The housing tube of a press actuator has two slots in its side for optional position switches. While no switch is fitted, each slot needs a lid that keeps dust out and grease in.

- Tube: 180 mm outside diameter, painted.
- Slot: 60 x 12 mm, long side along the tube.
- Two M4 threads lie on the slot's centre line, 41 mm either side of its middle; the wall is 9 mm thick there, and a sliding key runs behind it.
- No load beyond knocks and handling; no pressure inside.
- Must come off with a hand tool.
- Quantity: 160 a year.

A lid without load can be thin sheet: 1 mm DC01, laser-cut with its holes, rolled to the tube's radius and painted. Rolled to 90 mm inside, it lies on the tube over its whole face, so the tube needs no milled flat.

It is 98 mm long and spans 24° of the tube, or 38 mm. That covers the slot by 19 mm at each end and 13 mm at each side.

Two 4.5 mm holes, 82 apart, match the threads. At 1 mm of sheet, an M4 x 8 button screw reaches 7 mm into the 9 mm wall and stays clear of the key behind it. The ends stand 8 mm beyond the hole centres.

The part in CadQuery (millimetres):

```python
"""Side cover. Curved about the z axis, as it lies on the tube."""

import cadquery as cq

CLEARANCE = {2: 2.2, 4: 4.5, 5: 5.5, 6: 6.6, 8: 9, 10: 11}
TUBE_D = 180
SIDE_COVER_L = 98
SIDE_COVER_ARC = 24
SIDE_COVER_T, SIDE_SCREW_GAP = 1, 82

cover = (
    cq.Workplane("XZ")
    .moveTo((TUBE_D + SIDE_COVER_T) / 2, 0)
    .rect(SIDE_COVER_T, SIDE_COVER_L)
    .revolve(SIDE_COVER_ARC, (0, 0, 0), (0, 1, 0))
    .rotate((0, 0, 0), (0, 0, 1), -SIDE_COVER_ARC / 2)
)
screw_holes = (
    cq.Workplane("YZ")
    .pushPoints([(0, side * SIDE_SCREW_GAP / 2) for side in (-1, 1)])
    .circle(CLEARANCE[4] / 2)
    .extrude(TUBE_D)
)

result = cover.cut(screw_holes)
```
